- Gives a folded steel hood, open underneath, a sealing face for the plate that closes it.
- Datum: centre of the hood; z = 0 at its lower rim. Inside, the hood is 659.6 x 369.6.
- Closing plate: 657 x 352, top face at z = 8.9, raised from below with the electrics on it. The widest unit is 312 across.
- A 16 wide foam gasket lies on the plate's edge, in a gap of 2.8. It pushes with some 0.8 kN or more.
- Sixteen M4 screws come from below: at y = -168, x = -294 to 306 every 120; at y = +168 the same with opposite signs; at x = 320.5, y = 50 and -62; at x = -320.5, y = -50 and 62.
- IP55, outdoors under shelter; 20,000 a year.

This part is a flat ring that must stay flat while the gasket pushes on it, and it must join the hood without leaks. I use the same sort of steel as a welded hood needs, DC01 at 1.21 mm, and coat it after welding.

The folded frame fills the hood's inside. Both long edges turn up 16 mm, which stiffens the long sides and gives the weld a face against the hood's front and rear. The short edges stay flat and are welded to the end walls.

The opening is 625 x 320 mm. That leaves the gasket its full 16 mm and passes the 312 mm wide unit with 4 mm on each side. Sixteen 7.1 mm holes take clinched M4 standoffs. These hold the screws and also set the gap, so the foam cannot be crushed. Each screw carries about 50 N from the gasket at 0.8 kN.

The model, in OpenSCAD:

```openscad
// Floor frame. The closing plate seals against it from below.
// z = 0 is the frame's underside, which lies at z = 11.7 in the hood.

$fn = 96;

WIDTH = 732;
DEPTH = 372;
SHEET = 1.21;
STANDOFF_D = 7.1;  // M4
COVER_DEPTH = 35;
// outer faces of the steel box
BOX_X = WIDTH / 2 - COVER_DEPTH;
BOX_Y = DEPTH / 2;
ROOM_X = BOX_X - SHEET;
ROOM_Y = BOX_Y - SHEET;
FLOOR_FLANGE = 16;
LID_L = 657;
LID_W = 352;
GASKET_W = 16;
// each row of screws is shifted by LID_STAGGER from the middle of its side
LID_SCREW_PITCH = 120;
LID_END_PITCH = 112;
LID_STAGGER = 6;
LID_SCREW_X = (LID_L - GASKET_W) / 2;
LID_SCREW_Y = (LID_W - GASKET_W) / 2;
LID_ROW = [for (k = [-5:2:5]) LID_STAGGER + k * LID_SCREW_PITCH / 2];
LID_END_ROW = [for (k = [-1, 1]) LID_STAGGER + k * LID_END_PITCH / 2];
LID_SCREWS = concat(
    [for (s = [1, -1], x = LID_ROW) [s * x, s * LID_SCREW_Y]],
    [for (s = [1, -1], y = LID_END_ROW) [s * LID_SCREW_X, s * y]]
);

// A rounded block from z0 up to z1.
module block(length, width, r, z0, z1) {
    translate([0, 0, z0])
        linear_extrude(z1 - z0)
            offset(r = r)
                square([length - 2 * r, width - 2 * r], center = true);
}

// Punches through a sheet that lies on the XY plane.
module holes(d, points, reach = 10) {
    for (p = points)
        translate([p[0], p[1], 0])
            cylinder(d = d, h = 2 * reach, center = true);
}

// Section of the bent sheet, with an inner bend radius of one sheet thickness.
module pan_profile() {
    intersection() {
        difference() {
            offset(r = 2 * SHEET) offset(delta = -2 * SHEET) pan_outline();
            offset(r = SHEET) offset(delta = -2 * SHEET) pan_outline();
        }
        translate([-ROOM_Y - 1, -1])
            square([2 * ROOM_Y + 2, FLOOR_FLANGE + 1]);
    }
}

// Runs on above the flanges, which are trimmed to their height afterwards.
module pan_outline() {
    translate([-ROOM_Y, 0])
        square([2 * ROOM_Y, 2 * FLOOR_FLANGE]);
}

module floor_pan() {
    rotate([90, 0, 90])
        linear_extrude(2 * ROOM_X, center = true)
            pan_profile();
}

difference() {
    floor_pan();
    block(LID_L - 2 * GASKET_W, LID_W - 2 * GASKET_W, 2, -5, 5);
    holes(STANDOFF_D, [for (p = LID_SCREWS) [p[0], -p[1]]]);
}
```
